Several joints of a small humanoid are driven at one side and only supported at the other. Design one support pin for all the idle sides.

- It stands on the outer face of a fixed aluminium wall. At the joint's centre the wall has a 4.2 mm hole, with an M3 clinch nut pressed in from behind.
- The swinging part has a 6 mm bore. In hips and waist the bore is a bronze bush that begins 0.1 mm from the wall and ends 4.5 mm from it; in arms and neck it is a bare 1.9 mm sheet, 2 mm from the wall.
- The pin must keep the swinging part from coming off outward, and must not clamp it.
- Fitted from outside, after the swinging part is in place.
- Largest radial load: about 80 N, at the hip.
- Twelve a year.

The pin is a stepped sleeve that an M3 screw clamps to the wall. Its 5.94 mm journal is 4.6 mm long, so it touches the wall before the head can pinch the bush that ends at 4.5 mm. The 0.1 mm left over and the 0.1 mm between bush and wall make 0.2 mm of end play; thin sheet in arms and neck simply has more.

The head is 11 mm in diameter and 4 mm thick, and keeps the swinging part on. A 6 mm recess, 3 mm deep, takes the screw's head. It stops 1 mm before the journal, because a 6 mm hole through the whole head would cut head and journal apart.

At the hip, 80 N at 2.3 mm from the wall is 184 N mm. On a journal bored to 3.2 mm that makes about 10 MPa.

Stainless steel 303 turns well and runs well against bronze. Dry, bare aluminium would gall on it and solid bronze would wear faster, so the journal is greased before it goes in. The piece is turned and drilled, then counterbored from the head.

The part in CadQuery (millimetres):

```python
"""Pivot. Idle pivot of shoulders, neck, waist and the rear of the hips.

z = 0 is the head's outer face; the journal's end, at z = 8.6, stands on the wall.
"""

import cadquery as cq

LEAD = 0.3
PLAY = 0.06
AXLE = 6

SHAFT = AXLE - PLAY
PIVOT = [(11, 4), (SHAFT, 4.6)]
M3_CLOSE = 3.2
PIVOT_SINK = (6, 3)

(head_d, head_length), (journal_d, journal_length) = PIVOT

result = (
    cq.Workplane("XY")
    .circle(head_d / 2)
    .extrude(head_length)
    .edges("%CIRCLE")
    .chamfer(LEAD)
    .faces(">Z")
    .workplane()
    .circle(journal_d / 2)
    .extrude(journal_length)
    .faces(">Z")
    .edges()
    .chamfer(LEAD)
    .faces("<Z")
    .workplane()
    .cboreHole(M3_CLOSE, *PIVOT_SINK)
)
```
